Datum: the bogie's pivot axis, x toward the truck's body; heights from the floor.

- Carries one side's load rollers out under a pallet truck's fork, fixed to the body.
- Bogie: 20 mm pin at x = 0, height 46, with a groove for a retaining screw 53 mm off centre. The bogie is 91 mm wide, reaches 100 mm toward the body and rocks 8°.
- Base plate: a slot 92 mm wide, at heights 28 to 68, grips the leg from x = 755 to 818.
- Mast: stands on the leg from x = 703, at height 75, and is welded to it.
- Room: 130 mm wide inside the fork, 106 from x = 483 to 643. From 643 to 693, an opening 100 wide and 79 high. Stay 20 mm above the floor.
- Load: 7.8 kN upward at the pin, 500,000 times.
- 200 a year.

The worst section is at the mast, where 7.8 kN × 703 mm gives 5.48 kN·m. The height is nearly fixed: the mast's foot is at 75 mm, and 50 mm of depth leaves 25 mm to the floor. At 90 mm wide the stress is 5.48 × 10⁶ / 37,500 = 146 MPa, so I use S355, which yields at 335 MPa in this thickness. This width also passes the 100 mm opening with 5 mm at each side.

Over 500,000 loads the toe of the mast's weld sets the limit, and a better steel doesn't raise it. As welded, in fatigue class 71 at best, it bears a range of 71 × (2,000,000 / 500,000)^(1/3) = 113 MPa, which is too little. The toes must be ground, which gives up to 1.3 × 113 = 147 MPa. That leaves no margin by the class, but the load presses this face, which slows a crack. The underside is pulled, so nothing may be welded to it here.

The outline lies in one plane, so the leg is flame cut from 50 mm plate. It widens to 120 mm at the bogie. A slot 93 mm wide leaves two 13.5 mm cheeks, and ends 110 mm from the pin, 10 mm clear of the rollers. The cheeks see 7.8 kN × 110 mm / 11,250 mm³ = 76 MPa there. Large radii of 200 and 100 mm join neck and head.

The 20 mm pin holes are reamed in line through both cheeks. An M6 hole from above reaches the pin's groove.

The part in OpenSCAD (millimetres):

```openscad
/*
Leg.

x = 0 lies 643 mm from the pivot axis, toward the body; z = 0 is the leg's underside, 25 mm above the floor.
*/

$fn = 96;
eps = 0.01;
arc_steps = 24;

BOGIE_X = -643;
BOGIE_PITCH = 120;
ROLLER_D = 80;
PIVOT_Z = 46;
PIVOT_D = 20;
LEG_W = 120;
LEG_NECK = 90;
LEG_T = 50;
LEG_Z = 25;
LEG_ROOT = 175;
LEG_SLOT = 93;

LEG_TIP = BOGIE_X - 35;
LEG_THROAT = BOGIE_X + (BOGIE_PITCH + ROLLER_D) / 2 + 10;
CHEEK_Y = (LEG_W + LEG_SLOT) / 4;

function xy(c) = [c[0], c[1]];
function unit(v) = v / norm(v);

// Points of the arc that rounds corner p, between its neighbours.
function rounded(before, p, after, r) =
    let (
        a = unit(before - p),
        b = unit(after - p),
        half = acos(a * b) / 2,
        centre = p + unit(a + b) * r / sin(half),
        start = p + a * r / tan(half) - centre,
        from = atan2(start[1], start[0]),
        sweep = sign(cross(p - before, after - p)) * (180 - 2 * half)
    )
    [for (i = [0 : arc_steps])
        let (t = from + sweep * i / arc_steps)
        centre + r * [cos(t), sin(t)]];

// A polygon of [x, y, r] corners; r = 0 is a sharp one.
module outline(corners) {
    n = len(corners);
    polygon([
        for (i = [0 : n - 1])
            let (
                c = corners[i],
                before = xy(corners[(i + n - 1) % n]),
                after = xy(corners[(i + 1) % n])
            )
            each (c[2] > 0 ? rounded(before, xy(c), after, c[2]) : [xy(c)])
    ]);
}

// Corners with y > 0, followed by their mirror images.
function both_sides(corners) = concat(
    corners,
    [for (i = [len(corners) - 1 : -1 : 0])
        [corners[i][0], -corners[i][1], corners[i][2]]]
);

module leg() {
    difference() {
        linear_extrude(height = LEG_T)
            outline(both_sides([
                [LEG_ROOT, LEG_NECK / 2, 0],
                [LEG_THROAT + 150, LEG_NECK / 2, 200],
                [LEG_THROAT + 30, LEG_W / 2, 100],
                [LEG_TIP, LEG_W / 2, 6],
                [LEG_TIP, LEG_SLOT / 2, 0],
                [LEG_THROAT, LEG_SLOT / 2, 8]
            ]));

        translate([BOGIE_X, 0, PIVOT_Z - LEG_Z])
            rotate([90, 0, 0])
                cylinder(d = PIVOT_D, h = LEG_W + 2 * eps, center = true);

        translate([BOGIE_X, CHEEK_Y, PIVOT_Z - LEG_Z])
            cylinder(d = 6, h = LEG_T);
    }
}

leg();
```
